Beside a drone's tank, this piece carries a 40 mm arm tube and links the plates above and below. Origin: arm axis at the outer support; X outward, Y toward the tank, Z up.

- Rotor thrust of 270 N at X 715 puts 1,755 N on this support. A block from X -142 to -118 takes the rest.
- A separate cap closes the other half of the clamp, with two M4 screws at Z ±27.5.
- Plates: Z ±24.
- A wall at Y 35 runs from X -118 to -53.
- A sheet-metal cheek, 34 degrees to the axis, is held by two 8 mm dowels round M5 screws at (-32.7, 43.1), Z ±18. Each dowel sees 1,100 N.
- A battery plug sits square to the cheek at (2, 40), with M3 screws at Z ±20.5. Its two 8.9 mm leads run inward at Y 29, 11 apart in height.
- Wet; 2,000 a year, half mirrored.

The outline is the same through most of the height, so I saw 66 mm lengths from a 6061 extrusion. Milling each piece from plate would waste most of the metal at 2,000 a year.

The half ring is 16 mm wide and keeps the full 66 mm for the cap's screws. Everything beyond Y 16 is milled down to 48 mm to fit between the plates. From the ring a beam runs inward to X -117.5. It lies between Y 21 and 34.5, the strip left free by tube and wall. As a web between the plates it carries the shear to the inner block. Four M4 screws in the beam and three in the tongue hold each plate.

The beam is also the cable duct: a channel 25 mm high leaves a 2.5 mm web beside the tube. A pocket behind the battery plug leads into it; the pocket's inner corner, near X -13, cuts the web to 1.3 mm over a length of 3 mm. The dowels' seats in the tongue are 4 mm deep, ahead of M5 threads.

The part in CadQuery (millimetres):

```python
"""Ring bracket. Half ring and side beam in one: the beam is the shear web between the plates up to the root block, and carries the battery leads."""

import math

import cadquery as cq

SIDES = (1, -1)
GAP = 48
CHEEK_X = 139
TONGUE_Y = 30
ARM_SWEEP = 34
BORE, LEAD_IN = 40.1, 0.5
RING_AT = (193, 6)
BLOCK_THREAD = 8.5
SMALL_THREAD = 7
ROOT_FACE = -118
RING_W = 16
RING_H = 66
RING_SPLIT = 0.5
RING_SCREW_Z = 27.5
RING_LUG = 16
BEAM_X, BEAM_Y, BEAM_WEB = (-117.5, -40), (21, 34.5), 2.5  # the ring bracket's channel
RING_BRACKET = [(BEAM_X[0], BEAM_Y[1], 0.5), (BEAM_X[0], BEAM_Y[0], 0.5), (-RING_W / 2, BEAM_Y[0], 2),
                (-RING_W / 2, RING_SPLIT, 0.5), (RING_W / 2, RING_SPLIT, 0.5)]  # it goes on to the tongue's rear edge
TONGUE_SCREWS = [(148.5, -7), (148.5, 15), (160, 15)]  # 2.2 diameters or more from the laminate's edges
LEAD_WINDOW, LEAD_POCKET = (13, 25), 22
PLUG_X = 161
PLUG_SCREW_Z = 20.5
CHANNEL_FLOOR = BEAM_Y[0] + BEAM_WEB
LEAD_WINDOW_Y = CHANNEL_FLOOR + LEAD_WINDOW[0] / 2
BEAM_SCREWS = [(x, 29) for x in (-55, -74, -93, -112)]
CHEEK_FRONT = -12
CHEEK_SCREW_Y, CHEEK_SCREW_Z = 3, 18
DOWEL_D = 8
DOWEL_SEAT = 4
CHEEK_THREAD = 15

SIN, COS = math.sin(math.radians(ARM_SWEEP)), math.cos(math.radians(ARM_SWEEP))
PLUG_OUT = (COS, SIN, 0)
DOWEL_OUT = (-SIN, COS, 0)


def between(a, b, share):
    return tuple(u + (v - u) * share for u, v in zip(a, b))


def on_rear_arm(x, y):
    dx, dy = x - RING_AT[0], y - RING_AT[1]
    return dx * SIN + dy * COS, dy * SIN - dx * COS


def plate_faces(points, sides=SIDES):
    return [cq.Plane((x, y, s * GAP / 2), normal=(0, 0, s)) for x, y in points for s in sides]


def arm_bore(x0, x1, d=BORE):
    """The room of a tube from x0 to x1, with a lead-in at x1."""
    r = d / 2
    return (
        cq.Workplane("XY")
        .polyline([(x0, 0), (x0, r), (x1 - LEAD_IN, r), (x1, r + LEAD_IN), (x1, 0)])
        .close()
        .revolve(360, (0, 0, 0), (1, 0, 0))
    )


PLUG_SEAT = on_rear_arm(PLUG_X, TONGUE_Y)  # the battery plug faces aft, between cheek and arm
DOWEL_SEATS = [(*on_rear_arm(CHEEK_X, CHEEK_SCREW_Y), s * CHEEK_SCREW_Z) for s in SIDES]

RING_BRACKET_THREADS = [
    (4, BLOCK_THREAD, [cq.Plane((0, RING_SPLIT, s * RING_SCREW_Z), normal=(0, -1, 0)) for s in SIDES]),
    (4, BLOCK_THREAD, plate_faces([on_rear_arm(*p) for p in TONGUE_SCREWS] + BEAM_SCREWS)),
    (5, CHEEK_THREAD, [cq.Plane(seat, normal=DOWEL_OUT) for seat in DOWEL_SEATS]),
    (3, SMALL_THREAD, [cq.Plane((*PLUG_SEAT, s * PLUG_SCREW_Z), normal=PLUG_OUT) for s in SIDES]),
]


def ring_bracket_section():
    """The section's corners (x, y, radius)."""
    inner, outer, front = on_rear_arm(CHEEK_X, TONGUE_Y), on_rear_arm(RING_AT[0], TONGUE_Y), on_rear_arm(CHEEK_X, CHEEK_FRONT)
    corner = between(inner, outer, (RING_W / 2 - inner[0]) / (outer[0] - inner[0]))
    neck = between(inner, front, (BEAM_Y[1] - inner[1]) / (front[1] - inner[1]))
    return [*RING_BRACKET, (*corner, 2), (*inner, 1), (*neck, 5)]


def beam_channel():
    """The battery leads' channel, run on past the beam's end."""
    width, height = LEAD_WINDOW
    x0, x1 = BEAM_X[0] - width, BEAM_X[1]
    return (
        cq.Workplane("XZ", origin=((x0 + x1) / 2, CHANNEL_FLOOR, 0))
        .rect(x1 - x0, height)
        .extrude(-GAP)
        .edges("|Y")
        .fillet(width / 2)
    )


section = ring_bracket_section()
bracket = cq.Workplane("XY").polyline([p[:2] for p in section]).close().extrude(RING_H / 2, both=True)
for x, y, radius in section:
    bracket = bracket.edges("|Z").edges(cq.selectors.NearestToPointSelector((x, y, 0))).fillet(radius)

# the plug's pocket
bracket = bracket.cut(
    cq.Workplane(cq.Plane((*PLUG_SEAT, 0), xDir=DOWEL_OUT, normal=PLUG_OUT))
    .slot2D(LEAD_WINDOW[1], LEAD_WINDOW[0], 90)
    .extrude(-LEAD_POCKET)
)

# room for the plates, and the leads' window
bracket = bracket.cut(
    cq.Workplane("YZ")
    .pushPoints([((RING_LUG + 60) / 2, s * (GAP / 2 + RING_H) / 2) for s in SIDES])
    .rect(60 - RING_LUG, RING_H - GAP / 2)
    .extrude(-ROOT_FACE, both=True)
)
bracket = bracket.cut(
    cq.Workplane("YZ")
    .center(LEAD_WINDOW_Y, 0)
    .slot2D(LEAD_WINDOW[1], LEAD_WINDOW[0], 90)
    .extrude(-ROOT_FACE, both=True)
)

bracket = bracket.cut(beam_channel()).cut(arm_bore(-RING_W, RING_W / 2))

for m, depth, places in RING_BRACKET_THREADS:
    for place in places:
        bracket = bracket.cut(cq.Workplane(place).circle(m / 2).extrude(-depth))

for seat in DOWEL_SEATS:
    bracket = bracket.cut(
        cq.Workplane(cq.Plane(seat, xDir=PLUG_OUT, normal=(0, 0, 1)))
        .polyline([(0, -DOWEL_SEAT - 1.2), (2, -DOWEL_SEAT - 1.2), (DOWEL_D / 2, -DOWEL_SEAT), (DOWEL_D / 2, 0), (0, 0)])
        .close()
        .revolve(360, (0, 0, 0), (0, 1, 0))
    )

result = bracket
```
